We need the link between a vertical drive shaft and a tool disc. Heights are from the disc's top face.

- Disc: 12 mm thick, bore 50 mm, flat on top out to 100 mm across. It has six 6.6 mm holes on a 70 mm circle and a 6 mm dowel hole on that circle, midway between two of them. It must come off downward while the hub stays on the shaft.
- Shaft: 25 mm seat below a 37 mm shoulder at +12. An 8 mm wide key, 25 mm long with round ends, lies from -16 to +9 and stands 3 mm proud. At -19 the seat ends in an undercut, followed by an M25 x 1.5 thread.
- Fixed screw heads overhead at +14.3.
- Loads: 235 N of tools, 12 N m of tilt, 45 N m of torque either way.
- Coolant mist.
- 300 a year; the disc's angle must repeat after service.

The key decides the length. Flange and disc together are only 24 mm thick, less than the 25 mm key, so the spigot runs on 8 mm below the disc and the bore becomes 32 mm long. At 45 N m the key presses with 45,000 / 12.5 = 3600 N on about 17 x 3 mm, or 71 MPa. 6061-T6 bears that, so steel would only add weight. The hub is turned, its keyway broached, and it is anodised against coolant.

The spigot, 49.97 mm across, centres the disc. A locknut 38 mm across draws the hub against the shaft's shoulder, and the disc's 50 mm bore passes over it.

The flange is 88 mm across and 12 mm thick, 2.3 mm below the fixed screw heads. Its six M6 threads are open to screws from below, so the disc drops without touching the locknut. A blind 6 mm dowel hole restores the angle.

CAD program (FreeCAD, mm):

```python
"""Hub. Origin on the face that meets the disc."""

import math
import FreeCAD as App
import Part
from FreeCAD import Vector

HUB_BORE = 25
KEY_W = 8
KEY_HUB = 3.3
DISC_TOP = 58
HUB_D, HUB_T, HUB_SPIGOT, HUB_LOW, HUB_CIRCLE = 88, 12, 50, 38, 70
DOWEL_ANGLE, DOWEL_L = 30, 16
REAM_STOCK, REAM_SPARE = 0.2, 0.6


def polar(r, angle):
    return r * math.cos(math.radians(angle)), r * math.sin(math.radians(angle))


def circle(d, count, start=0):
    return [polar(d / 2, start + 360 * k / count) for k in range(count)]


def turned(*profile):
    """Revolves points of (diameter, z) about the z axis."""
    points = [Vector(d / 2, 0, z) for d, z in profile]
    section = Part.Face(Part.makePolygon(points + points[:1]))
    return section.revolve(Vector(0, 0, 0), Vector(0, 0, 1), 360)


def reamed(d, depth, point):
    """A blind fit; the drill goes a little deeper."""
    fit = Part.makeCylinder(d / 2, depth, point)
    drill = Part.makeCylinder((d - REAM_STOCK) / 2, depth + REAM_SPARE, point)
    return fit.fuse(drill)


DOWEL_AT = polar(HUB_CIRCLE / 2, DOWEL_ANGLE)

low, spigot = HUB_LOW - DISC_TOP, HUB_SPIGOT - 0.03
hub = turned((HUB_BORE, low + 0.5), (HUB_BORE + 1, low), (spigot - 2, low), (spigot, low + 1), (spigot, 0), (HUB_D - 1, 0), (HUB_D, 0.5), (HUB_D, HUB_T - 1), (HUB_D - 2, HUB_T),
             (HUB_BORE + 2, HUB_T), (HUB_BORE, HUB_T - 1))
hub = hub.cut(Part.makeBox(HUB_BORE / 2 + KEY_HUB, KEY_W, HUB_T - low, Vector(0, -KEY_W / 2, low)))
for x, y in circle(HUB_CIRCLE, 6):
    hub = hub.cut(Part.makeCylinder(6 / 2, HUB_T, Vector(x, y, 0)))  # M6
hub = hub.cut(reamed(6, DOWEL_L / 2 + 0.5, Vector(*DOWEL_AT, 0)))

result = hub.removeSplitter()
Part.show(result)
```
